A safety scanner hangs inside the rear bumper of a driverless truck and must stay level after knocks. Design what it hangs from. Datum: x forward from the steering axis, z from the floor.

The bumper's upright band runs around it. Its inner face passes through x = -240, y = ±435, then -377, ±307, then -420, ±150, and straight across, with inside radii of 8 mm at these bends. The band's top is at z = 218. Two ribs come up from below to z = 192 at x = -232, y = ±75.

The scanner weighs 1.15 kg and mounts upward against z = 192 with four M5 screws at x = -345 ±30, y = ±40. A cover above it screws down with M5 at x = -345, y = ±128. Ballast lies below up to z = 185 and, ahead of x = -255, above from z = 210. 60 a year.

A flat plate welded inside the band gives the scanner its level seat and also braces the band like a diaphragm. I laser it from 5 mm S235 and paint it with the bumper, threads masked.

It lies from z = 192 to 197, which leaves 7 mm over the lower ballast and 13 mm under the upper. From x = -240 back the outline follows the band's inner face, so the rear edge can be welded all along. Ahead of that the two short sides draw away from the band, by 6 mm at the forward edge, and stay unwelded. Its corners have 9 mm radii to sit in the band's bends. The forward edge is straight at x = -200, far enough ahead to cover both ribs, which are welded to its underside.

Four 5.5 mm clearance holes take the scanner's screws from above. The two cover holes are tapped in the plate, since no nut could be reached underneath once the bumper is on the truck.

The part in CadQuery (millimetres):

```python
"""Bumper deck. x and y are the truck's; z = 0 is the plate's underside, 192 above the floor."""

import cadquery as cq


def grid(us, vs):
    return [(u, v) for u in us for v in vs]


def pair(v):
    return (-v, v)


def mirrored(points):
    """Half of a plan outline, and its other half."""
    return [*points, *[(x, -y) for x, y in reversed(points) if y]]


CLEAR = {3: 3.4, 4: 4.5, 5: 5.5, 6: 6.6, 8: 9, 10: 11, 12: 13.5, 16: 18}
NOSE_Y = 362
CORNER_DEPTH = 40
CORNER_Y = NOSE_Y + CORNER_DEPTH
BUMPER_PATH = [(-22, -CORNER_Y), (-142, -CORNER_Y), (-240, -435), (-377, -307), (-420, -150)]
SCANNER_X = -345
SCANNER_SCREWS = grid(pair(30), pair(40))
BUMPER_DECK_T = 5
CAP_SCREWS = grid([0], pair(128))

plate = (
    cq.Workplane("XY")
    .polyline(mirrored([(-200, -415), *BUMPER_PATH[2:]]))
    .close()
    .extrude(BUMPER_DECK_T)
    .edges("|Z and (not >X)")
    .fillet(9)
    .edges("|Z and >X")
    .fillet(4)
)

plate = (
    plate.faces(">Z")
    .workplane(origin=(SCANNER_X, 0, 0))
    .pushPoints(SCANNER_SCREWS)
    .hole(CLEAR[5])
    .pushPoints(CAP_SCREWS)
    .hole(5)
)

result = plate
```
